The welded steel frame of a 400 V machine needs its own earth point inside the control cabinet, which is mounted on the frame's 10 mm side wall with a 2 mm gap and a 1.5 mm back. The point must come through a 26 mm hole in that back and take, from its face outward, a toothed washer, a ring lug for M6 on a 2.5 mm2 wire and a plain washer, 3.3 mm in all, under the head of an M6 x 12 screw. The wiring is done from the front of the cabinet, and 60 are needed a year.

An earth connection should have as few joints as possible, so I weld a stud of solid steel straight to the frame and don't rely on the cabinet's screws, which sit on paint and sealing washers.

It is a bright round bar of S235, 16 in diameter, sawn to 40. Through the 26 mm hole it has 5 mm of air all round, which allows for the place of the weld. It stands 36.5 mm proud of the cabinet's back, where a screwdriver or key reaches it easily from the front.

The end has a blind M6 thread 12 deep; the screw uses nearly 9 of that. The 16 mm face is wide enough for the toothed washer, 11 across. It is masked when the frame is painted, because the lug needs bare metal.

The part in OpenSCAD (millimetres):

```openscad
// Earth boss. It stands on the side frame and reaches into the cabinet, for the frame's own earth wire

$fn = 96;

eps = 0.01;
PITCH = 1;  // M6, ISO 261 coarse thread
CORE = 5;   // M6, ISO 2306 tap drill
EARTH_BOSS_D = 16;
EARTH_BOSS_L = 40;

// A hole from the origin down along -z.
module drill(d, depth) {
    translate([0, 0, -depth])
        cylinder(d = d, h = depth + eps);
}

// Blind thread; its core hole is three pitches deeper.
module tap(thread, depth) {
    drill(thread, depth);
    drill(CORE, depth + ceil(3 * PITCH));
}

difference() {
    cylinder(d = EARTH_BOSS_D, h = EARTH_BOSS_L);
    translate([0, 0, EARTH_BOSS_L])
        tap(6, 12);
}
```
